Task: carry a glass code disc and a ring magnet on the rear end of a servo motor's shaft, at up to 4500 rpm, without slip or wobble.

Zero is the shaft's end face, positive away from the motor. The shaft's stub is 8.02 in diameter and 6 long, with an M3 thread in its end. The disc's seat must be at +3.3. The disc is 28 outside, 12.2 bore and 1 thick, and is centred on the turning shaft before it is bonded. The magnet, 12 x 8 x 3, begins at +4.3, level with the disc's far face; it is narrower than the disc's bore, so the hub itself must carry it. A circuit board begins at +8.4.

Up to -2 the hub runs inside a bore of 14.5. A lamp reaches +2.5 and comes within 9.4 of the axis; its holder reaches +1 and comes within 8. The shaft warms by some 60 K. Yearly need: 30,000.

The disc's seat has to run true, so the hub is turned from 6061-T6 bar, and the seat is cut while the hub is held in a collet by its neck.

The 8 mm bore presses on the stub with 0.02 mm of interference. Warmed by 60 K, aluminium outgrows the steel by about 0.006 mm, so the grip stays. The bore's floor seats on the shaft's end and fixes the height, and an M3 screw through the middle holds it there.

A 17 mm flange, 1.5 mm thick, backs the glass. It stays 0.9 mm clear of the lamp and 0.8 mm above the lamp's holder. Above it a 12 mm neck leaves the disc 0.1 mm a side to be shifted until it runs true.

A 7.8 mm spigot centres the magnet and ends at +7.3, 1.1 mm below the board. The screw's head is sunk inside it, which leaves a wall of only 1 mm; the load there is just the magnet.

The model, in build123d:

```python
"""Encoder hub. Origin: the middle of its front face, 5 mm before the shaft's end face; z points away from the motor.

A name that ends in _AT is a distance behind the motor's mounting face, from which the shaft's end face lies at 103.
"""

from build123d import *

STUB_D = 8
SHAFT_END_AT = 103
TIE_HEAD_D = 5.8
M3_CLEAR = 3.4
CODE_HUB_AT, CODE_HUB_D, CODE_FLANGE_D, CODE_FLANGE_T = 98, 12, 17, 1.5
CODE_DISC_AT = 106.3
CODE_DISC_T = 1
CODE_SCREW_AT = 106.5
COUNT_MAGNET = (12, 8, 3)  # outside, bore, thickness


def half_section(*points):
    """A profile of (radius, z) points, to be revolved about z; a third number rounds that corner."""
    with BuildSketch(Plane.XZ) as profile:
        Polygon(*[point[:2] for point in points], align=None)
        for r, z, blend in (point for point in points if len(point) == 3):
            fillet(profile.vertices().sort_by_distance((r, z, 0))[0], blend)
    return profile.sketch


def encoder_hub_outline():
    """The outside of the hub as (radius, z), from its front face."""
    flange, disc = CODE_DISC_AT - CODE_FLANGE_T - CODE_HUB_AT, CODE_DISC_AT - CODE_HUB_AT
    neck, spigot, top = CODE_HUB_D / 2, COUNT_MAGNET[1] / 2 - 0.1, disc + CODE_DISC_T + COUNT_MAGNET[2]
    return [(neck - 0.3, 0), (neck, 0.3), (neck, flange), (CODE_FLANGE_D / 2, flange), (CODE_FLANGE_D / 2, disc), (neck, disc),
            (neck, disc + CODE_DISC_T), (spigot, disc + CODE_DISC_T), (spigot, top - 0.3), (spigot - 0.3, top)]


outside = encoder_hub_outline()
top, seat, floor = outside[-1][1], CODE_SCREW_AT - CODE_HUB_AT, SHAFT_END_AT - CODE_HUB_AT
with BuildPart() as hub:
    revolve(half_section(*outside, (TIE_HEAD_D / 2, top), (TIE_HEAD_D / 2, seat), (M3_CLEAR / 2, seat), (M3_CLEAR / 2, floor),
                         (STUB_D / 2, floor), (STUB_D / 2, 0.3), (STUB_D / 2 + 0.3, 0)), Axis.Z)

result = hub.part
```
